On the front of an instrument's head, screws, a lamp board and two leads lie on a steel cover. We want them hidden behind a panel that comes off with two screws, neither of them visible from the front.

Measure from the middle of a mounting bar on that cover. The bar is 115.2 mm wide, 10 mm high and 8 mm deep, with an M2.5 thread in each end, 4 mm in front of the cover. The cover's flat face is 130 mm wide and reaches from 98 mm below the bar's middle to 81.5 mm above it. To be hidden: screw heads 5.6 mm across at (±40, +75.5), and a lamp board centred 39 mm up, which stands 6.5 mm proud with its screws. An 8 mm lens must show at the lamp. Electronics are close by, so flame matters. 300 a year.

This is a shallow tray with rounded edges, fixed from its sides. ABS V0 moulds it in one piece and resists flame.

It is 124 mm wide, inside the cover's flat face, and reaches from 71 mm below the bar's middle to 81 mm above it, which covers the upper screw heads. It stands 11 mm proud with a 2.5 mm wall. That leaves 8.5 mm inside, for the 8 mm bar and the lamp board.

Two pads on the side walls reach in to the bar's ends. A 2.9 mm hole with a 5 mm recess, 2.6 mm deep, sinks each M2.5 head into the panel's side. Two slides in the mould form these recesses, since they lie across the direction of opening.

The pads stand 115.5 mm apart at the front wall, which leaves the bar 0.15 mm of play at each end. At 115.2 mm, just the bar's width, they would leave it none, and a moulding this wide can come out some 0.3 mm narrower and jam. With the play, even that one still passes the bar, and the screws draw the sides in.

The front has an 8.2 mm hole for the lens. Upper and lower edges are rounded to 8 mm and the sides to 2 mm, with 1° of draft.

The part in build123d (millimetres):

```python
"""Front panel.

x = 0 is the cover's face and x runs forward; y = 0 is the middle, and z = 0 the panel's lower edge, 71 mm below the bar's middle.
FRONT, PANEL_Z, PANEL_SCREW_X, PANEL_SCREW_Z and LAMP_Z are places in the whole instrument.
"""

from build123d import *

CLEAR = {2.5: 2.9, 3: 3.4, 4: 4.5, 5: 5.5}
FRONT = 57
DRAFT = 1
PANEL_HALF, PANEL_T, PANEL_WALL, PANEL_Z, PANEL_H, PANEL_R = 62, 11, 2.5, 260, 152, 8
PANEL_SCREW_X, PANEL_SCREW_Z = 61, 331
LAMP_Z = 370
LENS_D = 8
UP = (0, 0, 1)
RIGHT = (0, 1, 0)
LEFT = (0, -1, 0)
FORE = (1, 0, 0)


def place(origin, z_dir=UP, x_dir=None):
    return Plane(origin, x_dir or (RIGHT if z_dir[0] else FORE), z_dir).location


def on(way, level, points):
    """Places on the face that looks this way at this level; points are the two other coordinates."""
    axis = [abs(v) for v in way].index(1)
    return [place((*p[:axis], level, *p[axis:]), way) for p in points]


def on_flanks(half, points):
    """The same (x, z) points on the right and on the left face."""
    return on(RIGHT, half, points) + on(LEFT, -half, points)


BAR_HALF = 57.6
BAR_T = 8
BAR_PLAY = 0.15  # at each end of the bar, for the moulding's spread


def panel_body(wall):
    """The front panel's outer body, or with a wall the room in it."""
    with BuildPart() as body:
        with BuildSketch(Plane.YZ):
            with Locations((0, PANEL_H / 2)):
                Rectangle(2 * (PANEL_HALF - wall), PANEL_H - 2 * wall)
        extrude(amount=PANEL_T - wall, taper=DRAFT)
        fillet(body.edges().group_by(Axis.X)[-1].filter_by(Axis.Y), PANEL_R - wall)
        fillet([e for e in body.edges() if abs(e.center().Y) > PANEL_HALF - wall - 1 and e.center().X > 0.1], 0.8 if wall else 2)
    return body.part


PANEL_SCREW, PANEL_RECESS = (PANEL_SCREW_X - FRONT, PANEL_SCREW_Z - PANEL_Z), 2.6

outside, room = panel_body(0), panel_body(PANEL_WALL)
with BuildPart() as panel:
    add(outside)
    add(room, mode=Mode.SUBTRACT)
    with BuildSketch(Plane.YZ.offset(BAR_T + 0.6)):  # pads for the two side screws
        for side in (1, -1):
            with Locations((side * (BAR_HALF + BAR_PLAY + PANEL_HALF - 1) / 2, PANEL_SCREW[1])):
                Rectangle(PANEL_HALF - 1 - BAR_HALF - BAR_PLAY, 10)
    extrude(amount=-BAR_T - 0.6, taper=0.6 * DRAFT)
    with Locations(*on_flanks(PANEL_HALF, [PANEL_SCREW])):
        CounterBoreHole(CLEAR[2.5] / 2, 5 / 2, PANEL_RECESS, PANEL_HALF - BAR_HALF)
    with Locations(*on(FORE, PANEL_T, [(0, LAMP_Z - PANEL_Z)])):  # for the status lamp
        Hole((LENS_D + 0.2) / 2, PANEL_WALL)

result = panel.part
```
